Under a spraying drone's arm hangs a stem with a flat end 17 mm across. Design the crosspiece that carries two spray nozzles from it. The datum is the centre of the stem's end, with y continuing along the stem away from the arm.

- An M5 screw along y holds the crosspiece, which must swivel on it by hand.
- The nozzles pivot on M4 screws at 116 mm either side, y = 35 mm. Each has a fork with a 5 mm slot, which runs from 11 mm before the pivot to 7.3 mm past it along y.
- A hose tee stands on it and is held by a 2.9 mm tapping screw at 7 mm to one side, y = 9 mm.
- It must survive a 50 N knock at a nozzle.
- Wet with crop spray all day.
- 1,200 a year.

Being wet with spray and knocked about points to a plastic without joints, and 1,200 a year carries a simple mould. I use glass-filled nylon.

The bar is 18 mm wide and 12 mm deep, and its arms sweep 26 mm away from the stem to reach the nozzle pivots. It is open on one face with 2.2 mm walls, so it cools evenly and leaves the tool straight. A 50 N knock along the stem acts 111 mm from the solid middle: 5.6 N m on a section modulus of about 420 mm³, or 13 MPa. The swivel hole leaves the middle itself only about 360 mm³ for 5.8 N m, so the most is 16 MPa there, well within the strength of wet glass-filled nylon. A knock from the front or rear turns the bar on its swivel instead.

At each end a tongue 5 mm thick fits the nozzle's fork. Its 7 mm radius clears the slot's nearer end by 0.3 mm, so the nozzle can tilt. The middle stays solid round a 5.2 mm swivel hole, drafted for its core. A small boss in the pocket takes the tee's screw in a 2.4 mm pilot.

The model, in CadQuery:

```python
"""Nozzle bar."""

import math
import cadquery as cq

CLEAR = {3: 3.4, 4: 4.5, 5: 5.5, 6: 6.6}  # clearance holes, ISO 273 medium
DRAFT = 1
BAR_HALF, BAR_SWEEP, BAR_W, BAR_T, BAR_WALL, BAR_HUB, BAR_TONGUE, BAR_HOLE = 116, 26, 18, 12, 2.2, 22, (9, 5), 5.2
BAR_TEE_LUG = (7, BAR_W / 2, 14)


def tan(angle):
    return math.tan(math.radians(angle))


def holes(points, d):
    """A pattern of holes through the bar."""
    return cq.Workplane("XY").pushPoints(points).circle(d / 2).extrude(BAR_T, both=True)


BAR_EYE = (BAR_HALF, BAR_W / 2 + BAR_SWEEP)
BAR_RAKE = math.degrees(math.atan2(BAR_SWEEP, BAR_HALF - BAR_HUB / 2))


def bar_plan(z=0):
    """The bar lies in XY with the stem's axis along Y."""
    end = BAR_HALF - BAR_TONGUE[0] - 3
    edge = [(BAR_HUB / 2, 0), (end, (end - BAR_HUB / 2) * tan(BAR_RAKE))]
    wing = edge + [(x, y + BAR_W) for x, y in edge[::-1]]
    points = wing + [(-x, y) for x, y in wing[::-1]]
    return cq.Workplane("XY", origin=(0, 0, z)).polyline(points).close()


def bar_pockets():
    depth = BAR_T - BAR_WALL
    floor = cq.Workplane("XY", origin=(0, 0, -BAR_T / 2))
    rib = floor.rect(BAR_HOLE + 2 * BAR_WALL, 4 * BAR_W).extrude(depth, taper=-DRAFT)
    lug = floor.center(*BAR_TEE_LUG[:2]).circle(3.2).extrude(depth, taper=-DRAFT)
    return (
        bar_plan(-BAR_T / 2)
        .offset2D(-BAR_WALL, "intersection")
        .extrude(depth, taper=DRAFT)
        .cut(rib)
        .cut(lug)
    )


def swivel_hole():
    return cq.Solid.makeCone(
        BAR_HOLE / 2, BAR_HOLE / 2 + 80 * tan(DRAFT / 2), 80, cq.Vector(0, 0, 0), cq.Vector(0, 1, 0)
    )


bar = bar_plan().extrude(BAR_T / 2, both=True, taper=DRAFT)
for side in (1, -1):
    tongue = (
        cq.Workplane("XY", origin=(side * BAR_EYE[0], BAR_EYE[1], 0))
        .transformed(rotate=(0, 0, side * BAR_RAKE))
        .center(-side * 7, 0)
        .slot2D(14 + 2 * BAR_TONGUE[0] - 4, 2 * BAR_TONGUE[0] - 4)
        .extrude(BAR_TONGUE[1] / 2, both=True)
    )
    bar = bar.union(tongue)

bar = (
    bar.cut(bar_pockets())
    .cut(cq.Workplane(obj=swivel_hole()))
    .cut(holes([(-BAR_EYE[0], BAR_EYE[1]), BAR_EYE], CLEAR[4]))
    .cut(holes([BAR_TEE_LUG[:2]], 2.4))
)

result = bar
```
